Blue lamps inside a small aircraft show its state through a slot in the roof, and this piece fills that slot. The slot is 4.8 mm wide and 24 mm long with nearly round ends, in an ABS wall 1.1 mm thick. From the slot's middle, the roof's outer face is about 0.7 mm higher at 9.6 mm forward and 0.6 mm lower at 6.4 mm aft; crosswise it is a shallow arc that falls 1 mm within 14.5 mm. The piece is put in from inside the roof, should lie flush outside, and must stay in under a thumb's push of 20 N. Yearly need: 100,000.

Light has to pass and the colour has to last, so this is blue polycarbonate, injection moulded. ABS of the roof's kind would be opaque.

The raised part is 4.6 x 23.8 mm, which leaves 0.1 mm all round in the slot, and its top follows the roof's curve. Behind the wall it widens by a flange of 7.2 x 26.4 mm, about 1 mm thick, curved like the roof's inner face.

The flange hides the gap and gives the adhesive a land of about 69 mm². A push from outside tries to peel the flange off: 20 N / 69 mm² is 0.3 MPa, which a clear adhesive can hold. The flange also fixes the depth, so the assembler presses it home and the face is flush.

The model, in FreeCAD:

```python
"""Status window, placed as in the aircraft: the nose points to -y, and z is up. The slot's middle lies at x = 0, y = 9.6, where the roof's outer face is at about z = 51."""

import FreeCAD as App
import Part
from FreeCAD import Vector

WALL = 1.1  # moulded shells
PLAY = 0.1  # between mouldings that meet
CROWN = [(-80, 50.8, 15.2, 0.5, 0.10), (-64, 52.4, 15.2, 0.8, 0.14), (-48, 53.1, 15.2, 0.9, 0.18), (-32, 53.1, 15.2, 1.0, 0.23), (-16, 52.7, 15, 1.1, 0.27),
         (0, 51.8, 14.8, 1.0, 0.31), (16, 50.5, 14.2, 0.9, 0.4), (32, 48.8, 12.8, 0.8, 0.52), (48, 45.9, 11, 0.7, 0.6)]
WINDOW_Y, WINDOW_L, WINDOW_W = 9.6, 24, 4.8


def crown(drop=0):
    """All that lies under the domed top."""
    sections = []
    for y, top, ridge, fall, slope in CROWN:
        z, far = top - drop - fall, 34
        arc = Part.Arc(Vector(-ridge, y, z), Vector(0, y, top - drop), Vector(ridge, y, z)).toShape()
        sides = Part.makePolygon([Vector(ridge, y, z), Vector(far, y, z - slope * (far - ridge)), Vector(far, y, 5),
                                  Vector(-far, y, 5), Vector(-far, y, z - slope * (far - ridge)), Vector(-ridge, y, z)])
        sections.append(Part.Wire([arc] + sides.Edges))
    return Part.makeLoft(sections, True, False, False, 8)


def window_slot(start, end, grow=0):
    """The slot's outline, grown all round and drawn out from start to end."""
    w, l = WINDOW_W + 2 * grow, WINDOW_L + 2 * grow
    box = Part.makeBox(w, l, end - start, Vector(-w / 2, WINDOW_Y - l / 2, start))
    upright = [e for e in box.Edges if e.BoundBox.ZLength > 1]
    return box.makeFillet(WINDOW_W / 2 - 0.1 + grow, upright)


flange = window_slot(40, 56, 1.2).common(crown(WALL + 0.03))

window = window_slot(40, 56, -PLAY).common(crown())
window = window.fuse(flange).removeSplitter()
window = window.cut(crown(WALL + 1.05)).removeSplitter()

result = window
Part.show(result)
```
